A small distance sensor looks out of a robot's skirt to find feet on the floor ahead, and it needs a holder under the bottom plate. The plate's underside is 78 mm above the floor and has two M4 threads, one 12 mm behind the other. The sensor's case is 22 × 14 × 14 mm and weighs 8 g, with two M3 threads side by side in its back, 14 mm apart. These must sit 22 mm below the plate and about 17 mm ahead of the front M4 thread. The sensor looks forward and 7° down, through a window 8 mm high whose middle is 26 mm below the plate and some 35 mm ahead of the sensor's back. Splashes and jolts are normal, and nobody will adjust it in service. 4,000 a year.

One bend can set the aim for good, so this is an angle of 2 mm galvanised sheet, laser cut. At 4,000 a year a press tool isn't needed.

The upper leg lies flat under the plate, with two 4.5 mm holes in line, so the bracket can't swing sideways. The front leg is bent 7° past square, and the sensor screws flat against it through two 3.4 mm holes. From 56 mm above the floor the beam lands 56 / tan 7° = 456 mm ahead. On the way to the window it drops about 4 mm, from 22 to 26 mm below the plate, and so passes through its middle.

A bend that is 1° off moves the spot to about 400 or 530 mm, still close ahead, so I leave out slots that could work loose. The width of 22 mm matches the sensor's case.

The part in build123d (millimetres):

```python
"""Sensor bracket."""

from math import cos, radians, sin
from build123d import *

CLEAR = {2: 2.4, 2.9: 3.4, 3: 3.4, 3.5: 4, 4: 4.5, 5: 5.5, 6: 6.6, 8: 9}
SHEET_T, SHEET_R = 2, 2
FLOOR_BRACKET = (22, 21, -7)
LEANING_LEG = 38
LEANING_TIP = 7
LEANING_HOLES = (19, 31)
SENSOR_PITCH = 14


def leaning_seat(bracket, x=0):
    """The plane on a leaning bracket's face, level with the sensor's screws."""
    _, down, lean = bracket
    corner = Plane((x, 0, -SHEET_T / 2), (1, 0, 0), (0, -cos(radians(lean)), sin(radians(lean))))
    return Plane(corner.from_local_coords((0, -down, SHEET_T / 2)), (1, 0, 0), corner.z_dir)


def folded(points, t, r, plane=Plane.YZ):
    """The section of a strip bent along a middle line."""
    with BuildSketch(plane) as section:
        with BuildLine():
            FilletPolyline(*points, radius=r + t / 2)
        trace(line_width=t)
    return section.sketch


def drill(places, d, z, depth):
    """Holes straight down from the height z."""
    with BuildSketch(Plane.XY.offset(z)) as holes:
        with Locations(*places):
            Circle(d / 2)
    extrude(holes.sketch, -depth, mode=Mode.SUBTRACT)


def leaning_line(bracket):
    """The middle line of a bracket that hangs under a plate and aims a sensor."""
    tip = leaning_seat(bracket).from_local_coords((0, -LEANING_TIP, -SHEET_T / 2))
    return [(LEANING_LEG, -SHEET_T / 2), (0, -SHEET_T / 2), (tip.Y, tip.Z)]


bracket = FLOOR_BRACKET

with BuildPart() as angle:
    extrude(folded(leaning_line(bracket), SHEET_T, SHEET_R), bracket[0] / 2, both=True)
    drill([(0, y) for y in LEANING_HOLES], CLEAR[4], 0, SHEET_T)
    with Locations(*[leaning_seat(bracket, s * SENSOR_PITCH / 2) for s in (-1, 1)]):
        Hole(CLEAR[3] / 2, SHEET_T)

result = angle.part
```
